Stones thrown back by the outermost left cord cutter of a track mower have to be caught before they reach the person behind.

Datum: the underside of the wing's rear arm, on its centre line, level with the cutter's spindle.
- The spindle stands 125 mm ahead. Its cords sweep a radius of 125 mm, 130 mm below the datum.
- The arm is 30 mm wide, has a groove underneath for M6 nuts, and ends 80 mm outboard.
- With the cutter lowered, the rail head stands 131 mm inboard. Keep at least 15 mm from it.
- Another screen hangs 151 mm behind the arm's centre line.
- The person walks in the middle of the track, at least 730 mm inboard of the spindle, and holds a grip 865 mm behind the arm's centre line.
- The part must reach at least 15 mm below the cords.
- It may brush a rail or stones and must spring back. Sun and rain; 20 a year.

Because it will brush things, the shield is 3 mm polypropylene, which bends and returns. It must be a black, UV-stabilised grade: plain polypropylene turns brittle in the sun, and stones would then crack it. It is laser-cut and bent hot over a form, so 20 a year need no mould.

A flange lies under the arm, held at two 6.6 mm holes 62 mm apart. It runs back to a wall whose rear face is 95 mm behind the arm's centre line. The wall hangs to 149 mm below the arm, 19 mm lower than the cords, and stands 92 mm behind their circle.

Outboard it ends at 78 mm, just short of the arm's end. The cords reach 47 mm farther out, so some stones can pass this end. Their straight paths lean inward by 13° at most and cross the line of the grip at least 630 mm from the middle of the track, clear of the person there. Others fly outward, beside the track, so everyone but that person must keep at least 15 m from the mower on all sides, as from any brush cutter. Inboard it runs past the flange to 110 mm, which leaves 22 mm to the rail head. This last stretch turns 22° forward on a 200 mm radius, so it wraps a little round the cutter on the track side. The curve also stiffens the free end.

CAD program (CadQuery, mm):

```python
"""Left shield."""

import math
import cadquery as cq

CLEAR = {3: 3.4, 4: 4.5, 5: 5.5, 6: 6.6, 8: 9, 10: 11}
HALF = 15
DECK_Z = 246
DECK_UNDER = DECK_Z - HALF
SHIELD_X, SHIELD_SCREW_XS, SHIELD_HEM, SHIELD_T = (714, 808), (728, 790), 82, 3
SHIELD_BACK = 95  # behind the rear arm's centre line; the hem lies 19 below the cords
SHIELD_R, SHIELD_TURN, SHIELD_TAIL = 200, 22, 47
OUTER_CUTTER_X = 730


def polar(radius, degrees):
    return radius * math.cos(math.radians(degrees)), radius * math.sin(math.radians(degrees))


def make_right_shield():
    """Its origin lies in the underside of the rear arm, level with the spindle."""
    inner, outer = (x - OUTER_CUTTER_X for x in SHIELD_X)
    run, lean = polar(SHIELD_TAIL, SHIELD_TURN)
    t, corner = SHIELD_T, inner - 50

    # The hanging sheet, with its tail turned forward
    reach = (SHIELD_R + t) * math.tan(math.radians(SHIELD_TURN / 2))
    bend_x, bend_y = polar(reach, SHIELD_TURN)
    across_x, across_y = polar(t, SHIELD_TURN - 90)
    bend_end = (corner - bend_x, SHIELD_BACK - bend_y)
    tail = (corner - run, SHIELD_BACK - lean)
    bottom = SHIELD_HEM - DECK_UNDER
    sheet = (
        cq.Workplane("XY", origin=(0, 0, bottom))
        .moveTo(outer, SHIELD_BACK)
        .lineTo(corner + reach, SHIELD_BACK)
        .tangentArcPoint(bend_end, relative=False)
        .lineTo(*tail)
        .lineTo(tail[0] + across_x, tail[1] + across_y)
        .lineTo(bend_end[0] + across_x, bend_end[1] + across_y)
        .tangentArcPoint((corner + reach, SHIELD_BACK - t), relative=False)
        .lineTo(outer, SHIELD_BACK - t)
        .close()
        .extrude(-8 - bottom)
    )

    # The flange under the rear arm; inside bend radius: t
    flange = (
        cq.Workplane("YZ", origin=(inner, 0, 0))
        .moveTo(SHIELD_BACK, -8)
        .lineTo(SHIELD_BACK, -2 * t)
        .tangentArcPoint((SHIELD_BACK - 2 * t, 0), relative=False)
        .lineTo(-12, 0)
        .lineTo(-12, -t)
        .lineTo(SHIELD_BACK - 2 * t, -t)
        .tangentArcPoint((SHIELD_BACK - t, -2 * t), relative=False)
        .lineTo(SHIELD_BACK - t, -8)
        .close()
        .extrude(outer - inner)
    )

    screws = (
        cq.Workplane("XY")
        .pushPoints([(x - OUTER_CUTTER_X, 0) for x in SHIELD_SCREW_XS])
        .circle(CLEAR[6] / 2)
        .extrude(-t)
    )
    return sheet.union(flange).cut(screws)


result = make_right_shield().mirror("YZ")
```
